- Purpose: pass the heat of a 300 W strip heater evenly into the side wall of a vacuum oven, and give a temperature sensor a face to read.
- Wall: stainless, 3 mm, flat over 297 mm of height. Ribs leave a strip 130 mm wide.
- Origin: middle of that strip. x to one side, y up.
- Heater: 51 wide, 241 long, 8 thick, its middle at y -16, clamped on by a channel over three M6 wall studs at (0, -75), (0, 0) and (0, 75).
- Sensor: a 6 mm bulb, 66 long, upright at (-33, 40). Its spring clip sits on two M6 wall studs at (-49, 22) and (-49, 58), and its foot reaches x -58.
- Each stud has a 7.5 mm weld collar at its root.
- Wall at up to about 240 °C, in air.
- Four heaters per oven, three of them with a sensor; 2,400 spreaders a year.

Left alone, the heater would push 300 W through a stripe 51 mm wide, and stainless spreads heat badly. A plate of 5052 aluminium under it widens the stripe to 120 mm and cuts the load on the wall from 2.4 to 0.9 W/cm².

At 3 mm thick, the drop from the heater's edge to the plate's edge is about 12 °C. Stainless of the same thickness would lose over 100.

The plate is 120 x 290 mm, which leaves 5 mm to the ribs and still carries the whole foot of the sensor clip. It is a flat laser-cut blank with 4 mm corners and no folds.

Five 9 mm holes pass the studs. They clear the 7.5 mm collars, so the plate lies flat on the wall, and leave room for aluminium growing more than steel, about 0.1 mm at the outer studs. All four plates have the sensor holes, so there is one part to stock.

CAD program (build123d, mm):

```python
"""Heat spreader."""

from build123d import *

SPREADER_W, SPREADER_H, SPREADER_T, SPREADER_HOLE = 120, 290, 3, 9
BRACE_STUDS = [(0, k * 75) for k in (-1, 0, 1)]
BULB_AT = (-33, 40)
SADDLE_STUDS = [(-18, 16), (18, 16)]
SENSOR_HOLES = [(BULB_AT[0] - v, BULB_AT[1] + u) for u, v in SADDLE_STUDS]


def at_z(z):
    return Plane.XY.offset(z)


def rectangles(plane, places, w, h, r=0):
    with BuildSketch(plane) as sketch:
        with Locations(*places):
            RectangleRounded(w, h, r) if r else Rectangle(w, h)
    return sketch.sketch


def holes(plane, places, d, depth=4):
    """Holes square to a plane in the piece being built, that deep to each side."""
    with Locations(plane), Locations(*places):
        Hole(d / 2, depth)


MIDDLE = [(0, 0)]

with BuildPart() as part:
    extrude(rectangles(at_z(0), MIDDLE, SPREADER_W, SPREADER_H, 4), SPREADER_T)
    holes(at_z(0), BRACE_STUDS + SENSOR_HOLES, SPREADER_HOLE)

result = part.part
```
